The shaft of a 7,000 rpm servo motor passes on 11.3 Nm at peak and takes 370 N across and 70 N along its output end, the radial load acting 15 mm in front of the mounting face. Counted back from that face, it carries a lip seal for 17 mm from 1 to 7 mm, a fixed bearing of 17 mm bore from 9 to 21 mm, a rotor core of 24 mm bore from 46 to 126 mm with a 5 mm key and a pressed-on plate of 22 mm bore, 4 mm thick, at each end, a bearing of 15 mm bore from 186 to 197 mm, and a resolver rotor of 9.52 mm bore from 201 to 217 mm with a 3 mm key and an M8x1 nut behind. In front it ends as 14 k6 by 30 mm with a 5 x 5 x 20 mm key and an M5 centre thread; the air gap round the core is 0.5 mm, and 10,000 shafts are made a year.

C45 bar is turned, and the seats are ground between centres. The seal's track is hardened, since the lip runs on it for life.

Diameters rise from both ends to 23.96 mm under the core, so every part slides on from its own side. The front bearing sits between a 21.5 mm shoulder and a retaining ring in a 16.2 mm groove. The resolver rotor is clamped against the 14 mm neck.

At peak torque the weakest place is the output keyway. It is 3 mm deep and leaves an 11 mm circle: 16 × 11.3 / (π × 0.011³) = 43 MPa. At the ring groove the belt's bending is 370 × 24 mm = 8.9 Nm, or 21 MPa. With 19.5 mm taken for the whole length between bearings, the shaft bows by about 0.015 mm, small against the air gap.

All three keyways lie on one side, so the resolver stays in step with the magnets and the milling needs one set-up.

The model, in build123d:

```python
"""Shaft."""

import math
from build123d import *

END_D, END_L = 14, 30
KEY_W, KEYWAY_DEPTH, KEY_L, KEY_Z = 5, 3, 20, -17
CENTRE_THREAD, CENTRE_THREAD_L = 5, 12.5
CENTRE_DRILL, CENTRE_DEPTH, CENTRE_MOUTH = 4.2, 17, 8.1
FRONT_BEARING, FRONT_BEARING_Z = (17, 40, 12, 24.4), 9  # 6203, fixed
REAR_BEARING, REAR_BEARING_Z = (15, 35, 11, 21.4), 186  # 6202, floating
FRONT_SEAT_END = FRONT_BEARING_Z + FRONT_BEARING[2]
REAR_SEAT_END = REAR_BEARING_Z + REAR_BEARING[2]
K6 = 0.01  # shaft end and journals over size
SHAFT_GROOVE = (16.2, 1.1)
SHEET_T, SHEETS = 0.5, 160
STACK_Z, STACK_L = 46, SHEETS * SHEET_T
STACK_END = STACK_Z + STACK_L
CORE_BORE = 24
CORE_KEY_L = 70
BOND = 0.04
PLATE_BORE = 22
PLATE_T = 4
PLATE_FIT = 0.04
RESOLVER_L = 16
RESOLVER_BORE = 9.52
RESOLVER_Z = 201
RESOLVER_END = RESOLVER_Z + RESOLVER_L
RESOLVER_KEY, RESOLVER_KEYWAY, RESOLVER_KEY_L, RESOLVER_KEY_Z = 3, 1.8, 8, 207  # DIN 6885 A
TAIL_THREAD = 8
TAIL_Z = 227.5
TAIL_CENTRE = 3.35


def slope(angle):
    return math.tan(math.radians(angle))


END_SEAT, FRONT_JOURNAL, REAR_JOURNAL = END_D + K6, FRONT_BEARING[0] + K6, REAR_BEARING[0] + K6
PLATE_SEAT, CORE_SEAT, RESOLVER_JOURNAL = PLATE_BORE + PLATE_FIT, CORE_BORE - BOND, RESOLVER_BORE - 0.02
FRONT_NECK, REAR_NECK, TAIL_NECK = 21.5, 19.5, 14
SHAFT_FRONT = [(END_D - 1.6, -END_L), (END_SEAT, 0.8 - END_L), (END_SEAT, 0), (FRONT_JOURNAL - 1, 0), (FRONT_JOURNAL, 1.2), (FRONT_JOURNAL, FRONT_SEAT_END),
               (FRONT_NECK, FRONT_SEAT_END), (FRONT_NECK, STACK_Z - PLATE_T - 2), (PLATE_SEAT, STACK_Z - PLATE_T - 1), (PLATE_SEAT, STACK_Z), (CORE_SEAT, STACK_Z)]
SHAFT_REAR = [(TAIL_THREAD - 1.6, TAIL_Z), (TAIL_THREAD, TAIL_Z - 0.8), (TAIL_THREAD, RESOLVER_END - 3), (RESOLVER_JOURNAL - 0.6, RESOLVER_END - 3),
              (RESOLVER_JOURNAL, RESOLVER_END - 3.5), (RESOLVER_JOURNAL, RESOLVER_Z), (TAIL_NECK, RESOLVER_Z), (TAIL_NECK, REAR_SEAT_END + 1.5),
              (REAR_JOURNAL, REAR_SEAT_END + 0.5), (REAR_JOURNAL, REAR_BEARING_Z), (REAR_NECK, REAR_BEARING_Z), (REAR_NECK, STACK_END + PLATE_T + 4),
              (PLATE_SEAT, STACK_END + PLATE_T + 1), (PLATE_SEAT, STACK_END), (CORE_SEAT - 0.4, STACK_END), (CORE_SEAT, STACK_END - 0.3)]
KEYWAYS = {"output": (END_D, KEY_Z, KEY_L, KEY_W, KEYWAY_DEPTH), "core": (CORE_BORE, STACK_Z + STACK_L / 2, CORE_KEY_L, KEY_W, KEYWAY_DEPTH),
           "resolver": (RESOLVER_JOURNAL, RESOLVER_KEY_Z, RESOLVER_KEY_L, RESOLVER_KEY, RESOLVER_KEYWAY)}
DRILL_POINT = 140


def section(contour, solid=True):
    """The half section of a turned contour; solid closes it on the axis."""
    points = [(d / 2, z) for d, z in contour]
    if solid:
        points = [(0, points[0][1]), *points, (0, points[-1][1])]
    with BuildSketch(Plane.XZ) as s:
        Polygon(*dict.fromkeys(points), align=None)
    return s.sketch


def ring(inner, outer, z0, z1):
    return section([(inner, z0), (outer, z0), (outer, z1), (inner, z1)], solid=False)


cone = (CENTRE_MOUTH - CENTRE_THREAD) / 2 / slope(30)
point = CENTRE_DRILL / 2 / slope(DRILL_POINT / 2)
centre = [(CENTRE_MOUTH, 0), (CENTRE_THREAD, cone), (CENTRE_THREAD, CENTRE_THREAD_L), (CENTRE_DRILL, CENTRE_THREAD_L),
          (CENTRE_DRILL, CENTRE_DEPTH - point), (0, CENTRE_DEPTH)]
with BuildPart() as p:
    revolve(section(SHAFT_FRONT + SHAFT_REAR[::-1]), Axis.Z)
    revolve(ring(SHAFT_GROOVE[0], FRONT_NECK, FRONT_BEARING_Z - SHAFT_GROOVE[1], FRONT_BEARING_Z), Axis.Z, mode=Mode.SUBTRACT)
    revolve(section([(d, z - END_L) for d, z in centre]), Axis.Z, mode=Mode.SUBTRACT)
    revolve(section([(0, TAIL_Z - TAIL_CENTRE / 2 / slope(30)), (TAIL_CENTRE, TAIL_Z)]), Axis.Z, mode=Mode.SUBTRACT)
    for d, z, length, width, depth in KEYWAYS.values():
        with BuildSketch(Plane.YZ.offset(d / 2 - depth)):
            with Locations((0, z)):
                SlotOverall(length, width, rotation=90)
        extrude(amount=width, mode=Mode.SUBTRACT)

result = p.part
```
